Inside a soft-serve barrel of 90 mm bore turns a beater at 185 rpm. Two of these plates sit on its shaft, 171 mm apart, and carry everything that scrapes and stirs between them.

From the shaft's axis, with angles in the plate's plane:

- Shaft: 18 mm.
- Two channels, 8 wide and 16 deep, butt on the plate. The middle of one's back lies 36.3 out at −17°, and it opens toward 77°. The other is opposite. Loose scrapers lie in them and must not slide out endways.
- A coiled 8 mm rod, 25 from the axis, begins at 100° in the front plate's plane and ends at 80° in the rear one's.
- The rear plate backs a rubber shaft seal 28 across.
- Peak torque 35 N m, shared by the scrapers.
- Food contact, washed daily. 240 a year.

Both ends can use the same plate, so I draw one outline and laser-cut it from 6 mm 304. It is welded to shaft, channels and rod, then passivated.

The hub is 30 mm across, wide enough to back the 28 mm seal. Two arms 12 mm wide run to the channels. At peak each scraper meets 35 / 2 / 0.0447 = 390 N, half of it on each plate. With a lever of about 34 mm to the arm's root, that bends the arm with 46 MPa, far below what 304 yields at.

Each arm ends in a pad of 21 × 9 mm, a little larger than the channel. It covers the channel's end, and so keeps the scraper in. The pads stay more than 1 mm clear of the barrel.

A wedge-shaped lug spans 80° to 100° and reaches 32 mm out. The rod's end butts against its flank: one flank serves the front plate, the other the rear.

CAD program (OpenSCAD, mm):

```openscad
// Beater spider.

$fn = 96;

SHEET = 1.5;
BEATER_D = 18;
SPIDER_T = 6;
HELIX_R = 25;
LUG_TURN = 10;
// a scraper leans from the wall's tangent
SCRAPER_W = 30;
SCRAPER_T = 4;
SCRAPER_R = 44.7;
SCRAPER_LEAN = 40;
SCRAPER_TURN = 27;
SCRAPER_BAR = [8, 16];

SCRAPER_HEEL = [-SCRAPER_W - SHEET, -SCRAPER_T / 2];

function polar(r, turn) = r * [cos(turn), sin(turn)];

// Rounds the outer corners of a profile.
module rounded(r) {
    offset(r = r) offset(delta = -r) children();
}

// Places a profile in the frame of the scraper at turn a.
module blade(a) {
    rotate(SCRAPER_TURN + a)
        translate([SCRAPER_R, 0])
            rotate(90 - SCRAPER_LEAN)
                children();
}

module arm(a) {
    hull() {
        circle(d = 12);
        blade(a) translate(SCRAPER_HEEL) circle(d = 12);
    }
    blade(a)
        translate([-SCRAPER_W - 4, -SCRAPER_T / 2 - (SCRAPER_BAR[0] + 1) / 2])
            rounded(2)
                square([SCRAPER_W + 4 - 13, SCRAPER_BAR[0] + 1]);
}

// the helix ends on this lug
module lug() {
    rounded(1)
        polygon([
            [0, 0],
            polar(HELIX_R + 7, 90 - LUG_TURN),
            polar(HELIX_R + 7, 90 + LUG_TURN)
        ]);
}

linear_extrude(height = SPIDER_T, center = true)
    difference() {
        union() {
            circle(r = BEATER_D / 2 + 6);
            for (a = [0, 180]) arm(a);
            lug();
        }
        circle(r = BEATER_D / 2 + 0.1);
    }
```
